- Gives the fixed end of a coil spring its footing inside a rotating sleeve, and stops the sprung key at the end of its inward stroke.
- The sleeve's bore is 15 mm. A retaining ring for that bore supports this part from behind; its front face is the datum.
- Spring: 14 mm outside, 11.4 mm inside, pushing back with 16 to 42 N. Its end coil must stay centred.
- The key's guide pin, 10 mm across, comes down the middle of the spring and must be stopped 5 mm in front of the datum.
- The part is put in from the rear, after the spring. Lightly greased; turns at up to 740 rpm with the sleeve.
- 1,500 a year.

The spring's 42 N is little, but at the end of the stroke whatever pushes the key in comes through the nose too. Even 1000 N there, spread round the nose's edge (1000 / (π × 10) = 32 N/mm) and 1.6 mm from the middle of the ring's support, bends the 2 mm disc with only 32 × 1.6 / (2² / 6) = about 77 MPa, a fifth of what drawn free-cutting bar yields at. So strength hardly matters, and the seat is turned complete from such bar in one short cycle.

A disc 14.8 mm across and 2 mm thick slides down the 15 mm bore with 0.1 mm all round. It rests on the retaining ring and covers the spring's whole end coil. A small chamfer breaks its rear edge.

In front stands a nose 10 mm across and 3 mm long. It stands inside the spring with 0.7 mm all round. The sleeve's bore is what keeps the spring centred, with 0.5 mm all round: even with the disc's 0.1 mm of play added, the coil meets the bore before the nose. The nose's end is the stop: 2 + 3 = 5 mm from the datum, where the guide pin of the same diameter meets it face to face. The spring therefore never has to close solid to end the stroke. The part has no hole, which keeps that stop face whole. A 0.5 mm chamfer on the nose helps it find the spring.

The part in build123d (millimetres):

```python
"""Spring seat."""

import math
from collections import namedtuple
from build123d import *

Step = namedtuple("Step", "d to lead trail pitch ground taper", defaults=(0, 0, 0, False, 1))
Turned = namedtuple("Turned", "start outside inside", defaults=((),))
LEAD_IN = 0.5
SLEEVE_BORE = 15
SEAT_AT = 410.5
SEAT_THICK = 2
SEAT_NOSE = 3
GUIDE_D = 10
SPRING_START = SEAT_AT + SEAT_THICK
SPRING_SEAT = Turned(SEAT_AT, [Step(SLEEVE_BORE - 0.2, SPRING_START, lead=0.2), Step(GUIDE_D, SPRING_START + SEAT_NOSE, trail=LEAD_IN)])


def contour(start, steps, side):
    """(r, z) along the outside (side 1) or the bore (side -1) of a turned piece."""
    points, z = [], 0
    for step in steps:
        r, end = step.d / 2, step.to - start
        points += [(r - side * step.lead, z), (r, z + step.taper * step.lead), (r, end - step.taper * step.trail), (r - side * step.trail, end)]
        z = end
    return [p for k, p in enumerate(points) if k == 0 or math.dist(p, points[k - 1]) > 1e-6]


def length_of(piece):
    return (piece.outside or piece.inside)[-1].to - piece.start


def half_section(piece):
    """What is revolved: the metal between outside and bore, or the bore alone if no outside is given."""
    axis = [(0, 0), (0, length_of(piece))]
    bore = contour(piece.start, piece.inside, -1) if piece.inside else axis
    skin = contour(piece.start, piece.outside, 1) if piece.outside else axis
    with BuildSketch(Plane.XZ) as section:
        Polygon(*skin, *reversed(bore), align=None)
    return section.sketch


with BuildPart() as seat:
    revolve(half_section(SPRING_SEAT), Axis.Z)

result = seat.part
```
